- Keeps disinfectant fog and wiping liquid out of a touch screen's housing, at the joint between its two halves.
- The housing is 230 × 156 mm with 20 mm corners.
- Groove in the rear half: 3.6 mm wide and 1.4 mm deep. It runs all round, its outer edge 1.7 mm inside the housing's outline.
- The front half closes flat on the groove's rim. Four small screws into plastic, at (±104, ±45) mm from the centre, pull it shut.
- The housing leans, is opened now and then for repair, and must close again by hand tool.
- Load: splashes only, no standing pressure.
- 200 a year.

Only four small screws, threaded into plastic, close a joint over 700 mm long. The seal must therefore be soft, or the housing would bow between them. Solid rubber is too stiff, so I use closed-cell EPDM foam, which doesn't soak up liquid.

The strip is 2 mm thick and is squeezed to the groove's 1.4 mm, or by 30%. The halves then meet plastic on plastic, so the screws can't crush it further. At 3 mm wide it has 0.3 mm free on each side. Its section of 6 mm² goes into a groove of 5 mm², and the foam's cells take up the difference.

It is cut as one closed frame, 226 × 152 mm outside with 18 mm corners, so there is no butt joint to leak. The foam is self-adhesive. It stays in the groove while the front half is fitted, and when the housing is opened.

The model, in build123d:

```python
"""Screen gasket. Closed-cell foam between the housing's halves."""

from build123d import *

FOAM_T = 2
SCREEN = (230, 156, 32)
SCREEN_CORNER = 20
SCREEN_SPLIT = 16
SPLIT_GASKET = (2, 5)
CUT = Mode.SUBTRACT


def screen_band(outer, inner):
    """A band that runs round the housing, between two distances from its outside."""
    with BuildSketch(mode=Mode.PRIVATE) as band:
        for inset, mode in ((outer, Mode.ADD), (inner, CUT)):
            RectangleRounded(SCREEN[0] - 2 * inset, SCREEN[1] - 2 * inset, SCREEN_CORNER - inset, mode=mode)
    return Pos(0, 0, SCREEN_SPLIT) * band.sketch


with BuildPart() as gasket:
    extrude(Pos(0, 0, -SCREEN_SPLIT) * screen_band(*SPLIT_GASKET), amount=FOAM_T)

result = gasket.part
```
